A drone's buffer battery needs a seat in a very low space between the floor plate and the gas cylinder above it. Heights are from the floor plate's top, other positions from the battery's centre.

- Battery: 136 x 90 x 48 mm with 6 mm corners, 0.95 kg. It goes in from above.
- The cylinder's underside is at +49 mm. Leave at least 10 mm under it for a heat shield and air.
- The belly skin's inside is at -21.5 mm.
- The floor is 1.5 mm aluminium with an opening of 141 x 97.4 mm, corners 8 mm. Four 3.4 mm holes lie at (±74.5, ±30).
- Two 17 mm straps, 1.2 mm thick, go round battery and tray at x = ±48, through the same opening.
- Landing load: 10 g, about 93 N downward.
- 120 a year.

A battery standing on the floor would nearly touch the cylinder, so the tray hangs through the opening. Its underside is 18 mm below the floor's top and the battery rests at -16.5 mm. The battery's top then comes to 31.5 mm, with 17.5 mm free under the cylinder. Below, 2.3 mm remains between strap and belly skin.

At 120 a year, with hanging ears and thin walls in one piece, I sinter it in PA12; no tool is needed. Walls and bottom are 1.5 mm, with 0.5 mm of play round the battery. Outside it measures 140 x 94 mm, which leaves 1.7 mm on each long side of the opening for the straps.

Four ears, 10 mm high, stand on the floor's rim, so the weight bears on the plate and not on threads. Tapping screws from below enter 2.3 mm pilot holes in them. The long sides stop 4 mm below the floor's top, and the bottom has a window of 118 x 72 mm to save weight.

CAD program (OpenSCAD, mm):

```openscad
// Battery tray. Hangs in the floor by four ears; z = 0 is the floor's top.

$fn = 96;

TAPPING_PILOT = 2.3;
FLOOR_Z = 322;
BATTERY_SIZE = [136, 90, 48];
// its tray hangs in the floor
TRAY_WALL = 1.5;
TRAY_PLAY = 0.5;
WELL_Z = 304;
EAR_D = 7;
EAR_H = 10;
BATTERY_Z = WELL_Z + TRAY_WALL;
SIDES = [1, -1];
eps = 0.01;

function grid(size) = [for (a = SIDES, b = SIDES) [a * size[0] / 2, b * size[1] / 2]];

length = BATTERY_SIZE[0] + 2 * (TRAY_PLAY + TRAY_WALL);
width = BATTERY_SIZE[1] + 2 * (TRAY_PLAY + TRAY_WALL);
WELL_SCREWS = grid([length + EAR_D + 2, 60]);

// A box between two values on each axis.
module block(x, y, z) {
    translate([x[0], y[0], z[0]])
        cube([x[1] - x[0], y[1] - y[0], z[1] - z[0]]);
}

module rounded_rectangle(x, y, r) {
    offset(r = r)
        square([x - 2 * r, y - 2 * r], center = true);
}

module slot(overall, d) {
    hull()
        for (side = SIDES)
            translate([side * (overall - d) / 2, 0])
                circle(d = d);
}

module tray() {
    difference() {
        union() {
            translate([0, 0, WELL_Z - FLOOR_Z])
                linear_extrude(EAR_H + FLOOR_Z - WELL_Z)
                    rounded_rectangle(length, width, 8);
            linear_extrude(EAR_H)
                for (at = WELL_SCREWS)
                    translate([sign(at[0]) * (length / 2 + 3), at[1]])
                        slot(EAR_D + 3, EAR_D);
        }
        translate([0, 0, BATTERY_Z - FLOOR_Z])
            linear_extrude(40)
                rounded_rectangle(length - 2 * TRAY_WALL, width - 2 * TRAY_WALL, 8 - TRAY_WALL);
        translate([0, 0, -40])
            linear_extrude(40)
                rounded_rectangle(length - 22, width - 22, 8);
        block([-length / 2 + 8, length / 2 - 8], [-width, width], [-4, EAR_H + eps]);
        for (at = WELL_SCREWS)
            translate([at[0], at[1], -eps])
                cylinder(d = TAPPING_PILOT, h = EAR_H + 2 * eps);
    }
}

tray();
```
